Behind a submarine's nose lies a flooded bay, 1,040 mm across, closed by two removable half shells that meet at top and bottom. Design the port half. x counts from the nose's tip.

- Fore neighbour: nose skin, ending at x = 880 on a rib 12.7 mm wide. Aft neighbour: a clamp, starting at x = 1,623.
- Frame inside: radius 515 mm; two upright plates centred 19 mm off the middle; an end ring centred at x = 1,595.5. M6 countersunk screws.
- Through the side: tunnel 322 mm across, at x = 1,075, 85 mm below the axis; sonar cable at x = 1,570, 3.7° below the horizontal.
- On the bottom seam: Doppler log 200 mm across at x = 1,075; falling weight 164 mm across at x = 1,330.
- On the top seam: M16 stems at x = 985 and 1,220; M8 screw at 1,470; cable at 1,545.
- One a year; sea water.

The bay floods, so this shell carries no depth pressure; it has to keep its shape and come off by hand. It is 5052-H32 plate, laser-cut flat and then rolled to 520 mm outer radius.

The thickness is 4.76 mm because a countersunk M6 head sinks 3.7 mm, which the next thinner plate, 3.04 mm, would not survive. Its length, x = 880.5 to 1,621, puts the front edge on the rib and leaves 2 mm before the clamp.

Each half stops 0.75 mm short of the middle. Whatever stands on a seam gets half its opening in each shell, so the halves close round stems and cables that are already fitted. The tunnel has 1 mm of clearance all round, the log 3 mm and the weight 4 mm. Eight screws hold it: three along the top, three along the bottom and two in the end ring. The rims are broken 0.3 mm for the hands. The tunnel's opening is where a hand will grip the shell, and with only the rims broken its edge would stay sharp. So the shop breaks the openings for tunnel, log, weight and top cable 0.3 mm too, with a half-round file on both faces, after rolling and before the shell is fitted; the program draws these edges square.

The part in build123d (millimetres):

```python
"""Port barrel."""

from collections import namedtuple
from functools import cache
from math import asin, cos, degrees, radians, sin, sqrt, tan
from build123d import *

PORT, STARBOARD = SIDES = (-1, 1)
T3 = 3.04
T5 = 4.76
T13 = 12.7
EDGE_BREAK = 0.3  # on the cut edges that a hand meets
HULL_R = 520
JOINTS_X = (1640, 2400, 4300, 4680)
BAND_ROOM = 19
RING_L = 38.1
SKIN_T, SEAM = T5, 1.5
NOSE_L = 880  # the nose skin ends here
TAIL_X = JOINTS_X[3] + 20
TAIL_L = 1240
BARREL_X = (NOSE_L + 0.5, JOINTS_X[0] - BAND_ROOM)
NOSE_RIB_X = JOINTS_X[0] - RING_L - T13
WEB_GAP = 25.4  # between the two upright plates
WEB_MID = (WEB_GAP + T13) / 2
BARREL_SCREWS = ((915, 1), (1100, 1), (1420, 1), (915, -1), (1228, -1), (1560, -1))
RIM_SCREW_ANGLE = 10  # from the horizontal; these screws hold the skins' rims to the end ribs
HATCH_X = 1200
HATCH_ANGLE = 65
HATCH_SCREW_R = 130
KEY_PLUG_X = 985
WHIP_BASE_X = 1220
SPINE_SCREW_X = 1470
MAST_CABLE_X = 1545
LOG_D = 200
ARRAY_ANGLE = -7
ARRAY_CABLE = (1570, 30)
THROAT_D = 316
BOW_TUNNEL_X = 1075
BOW_TUNNEL_Z = -85
WEIGHT_X = 1330
WEIGHT_D = 164
DOWN = (0, 0, -1)


def frame(at, z=(0, 0, 1), x=None):
    return Plane(origin=at, z_dir=z, x_dir=x).location


def place(at, z=(0, 0, 1), x=(1, 0, 0)):
    """A frame whose X points aft, unless that is given."""
    return frame(at, z, x)


def spot(at, x=0, y=0, z=0):
    return (at * Pos(x, y, z)).position


def way(at, x=0, y=0, z=1):
    return spot(at, x, y, z) - at.position


def outward(angle, side=STARBOARD):
    return Vector(0, side * cos(radians(angle)), sin(radians(angle)))


def on_hull(x, angle, side=STARBOARD, r=HULL_R):
    return place(Vector(x, 0, 0) + outward(angle, side) * r, outward(angle, side))


def circle_of(r, count, first=0):
    return [(r * cos(radians(first + 360 * k / count)), r * sin(radians(first + 360 * k / count))) for k in range(count)]


def skin_r(x):
    """The skin's outer radius."""
    return HULL_R * sqrt(1 - (max(NOSE_L - x, 0) / NOSE_L) ** 2 - (max(x - TAIL_X, 0) / TAIL_L) ** 2)


def skin_normal(x, y, z):
    return Vector(min(x - NOSE_L, 0) / NOSE_L**2 + max(x - TAIL_X, 0) / TAIL_L**2, y / HULL_R**2, z / HULL_R**2).normalized()


def on_back(x, sunk=0):
    """On the top of the skin and square to it."""
    n = skin_normal(x, 0, skin_r(x))
    return frame(Vector(x, 0, skin_r(x)) - n * sunk, n, (n.Z, 0, -n.X))


PITCH = {3: 0.5, 4: 0.7, 5: 0.8, 6: 1, 8: 1.25, 10: 1.5, 12: 1.75, 16: 2, 20: 2.5}
CLEAR = {3: 3.4, 4: 4.5, 5: 5.5, 6: 6.6, 8: 9, 10: 11, 12: 13.5, 16: 17.5, 20: 22}
CABLE_HOLE_D = 24
SINK_DROP = 0.3  # countersunk heads lie so far under the face
Bore = namedtuple("Bore", "at along d depth pitch blind sink counter reamed", defaults=(0, False, 0, None, False))


def hole(at, d, depth, along=DOWN, **more):
    return Bore(Vector(at), Vector(along).normalized(), d, depth, **more)


def tapped(at, d, depth, along=DOWN, blind=True, **more):
    return hole(at, d, depth, along, pitch=PITCH[d], blind=blind, **more)


def sunk(at, d, depth, along=DOWN):
    return hole(at, CLEAR[d], depth, along, sink=2.24 * d)  # ISO 10642


def drill_depth(h):
    return h.depth + 3 * h.pitch * h.blind


def drill(holes, lead=3):
    for h in holes:
        wide = h.counter[0] if h.counter else h.sink or h.d
        outline = [(0, lead), (wide / 2, lead)]
        if h.counter:
            outline += [(wide / 2, -h.counter[1]), (h.d / 2, -h.counter[1])]
        elif h.sink:
            outline += [(wide / 2, -SINK_DROP), (h.d / 2, (h.d - wide) / 2 - SINK_DROP)]
        outline += [(h.d / 2, -h.depth)]
        if h.blind:
            outline += [((h.d - h.pitch) / 2, -h.depth), ((h.d - h.pitch) / 2, -drill_depth(h))]
        with BuildSketch(Plane(frame(h.at, -h.along) * Rot(90, 0, 0)), mode=Mode.PRIVATE) as half:
            Polygon(*(outline + [(0, -drill_depth(h))])[::-1], align=None)
        revolve(half.sketch, Axis(h.at, h.along), mode=Mode.SUBTRACT)


def rolled(length, outer, thickness, start, sweep):
    """A plate rolled about X, from the angle start on."""
    with BuildPart() as shell:
        with BuildSketch(Plane.XY.rotated((start, 0, 0))):
            with Locations((0, outer)):
                Rectangle(length, thickness, align=(Align.MIN, Align.MAX))
        revolve(axis=Axis.X, revolution_arc=sweep)
    return shell.part


TUNNEL_D = THROAT_D + 2 * T3


def skin_screw(x, y, z):
    """A countersunk hole square to the skin's outline; one of y and z is the web's middle, the other only a sign."""
    far = sqrt(skin_r(x) ** 2 - WEB_MID**2)
    at = Vector(x, y, z * far) if abs(y) == WEB_MID else Vector(x, y * far, z)
    n = skin_normal(*at)
    return sunk(at, 6, SKIN_T + 1, (-n.X, 0, -n.Z) if abs(y) == WEB_MID else -n)


def skin_screws(rows, side):
    return [skin_screw(x, side * WEB_MID, up) for x, up in rows]


def rim_screws(x, side):
    return [sunk(on_hull(x, s * RIM_SCREW_ANGLE, side, skin_r(x)).position, 6, SKIN_T + 1, -outward(s * RIM_SCREW_ANGLE, side)) for s in SIDES]


def back_hole(x, d=CLEAR[16]):
    return hole(on_back(x).position, d, SKIN_T + 2, -way(on_back(x)))


BARREL_END = degrees(asin(SEAM / 2 / HULL_R))
HATCH_SCREW_AT = [on_hull(HATCH_X + u, HATCH_ANGLE + degrees(v / HULL_R)) for u, v in circle_of(HATCH_SCREW_R, 4)]


def array_cable_hole(side):
    return on_hull(ARRAY_CABLE[0], ARRAY_ANGLE + degrees(ARRAY_CABLE[1] / HULL_R), side)


def square_opening(x, angle, d, offset=0):
    """Lets a tube through the barrel at that angle from starboard, so far off the axis. Its walls stand square to the skin, as a laser cuts them."""
    rim = [(x + u, max((asin((offset + v) / r) for r in (HULL_R, HULL_R - SKIN_T)), key=lambda a: a * v)) for u, v in circle_of(d / 2, 24)]
    with BuildPart() as opening:
        for far in (0.8 * HULL_R, HULL_R + 5):
            with BuildSketch(Plane((0, far, 0), (1, 0, 0), (0, -1, 0))):
                with BuildLine():
                    add(Edge.make_spline([Vector(u, far * tan(a)) for u, a in rim], periodic=True, parameters=list(range(len(rim) + 1))))
                make_face()
        loft(ruled=True)
    return opening.part.rotate(Axis.X, angle)


def barrel_openings(side):
    return [square_opening(BOW_TUNNEL_X, 90 - 90 * side, TUNNEL_D + 2, side * BOW_TUNNEL_Z), square_opening(MAST_CABLE_X, 90, CABLE_HOLE_D),
            square_opening(BOW_TUNNEL_X, -90, LOG_D + 6), square_opening(WEIGHT_X, -90, WEIGHT_D + 8),
            *[square_opening(HATCH_X, HATCH_ANGLE, 2 * HATCH_SCREW_R - 64)] * (side == STARBOARD)]


def barrel_holes(side):
    holes = skin_screws(BARREL_SCREWS, side) + rim_screws(NOSE_RIB_X + T13 / 2, side) + [back_hole(KEY_PLUG_X), back_hole(WHIP_BASE_X), back_hole(SPINE_SCREW_X, CLEAR[8])]
    holes += [hole(array_cable_hole(side).position, CABLE_HOLE_D, SKIN_T + 3, -way(array_cable_hole(side)))]
    return holes + [tapped(at.position, 4, SKIN_T + 1, -way(at), blind=False) for at in HATCH_SCREW_AT if side == STARBOARD]


def barrel_start(side):
    return BARREL_END - 90 * side


def barrel(side, finished=True):
    with BuildPart() as half:
        with Locations((BARREL_X[0], 0, 0)):
            add(rolled(BARREL_X[1] - BARREL_X[0], HULL_R, SKIN_T, barrel_start(side), 180 - 2 * BARREL_END))
        if finished:
            chamfer(half.faces().filter_by(GeomType.CYLINDER).edges(), EDGE_BREAK)
        add(barrel_openings(side), mode=Mode.SUBTRACT)  # drawn square; a file breaks their edges by EDGE_BREAK, on both faces
        drill(barrel_holes(side) if finished else ())
    return half.part


@cache
def make_port_barrel():
    return barrel(PORT)


result = make_port_barrel()
```
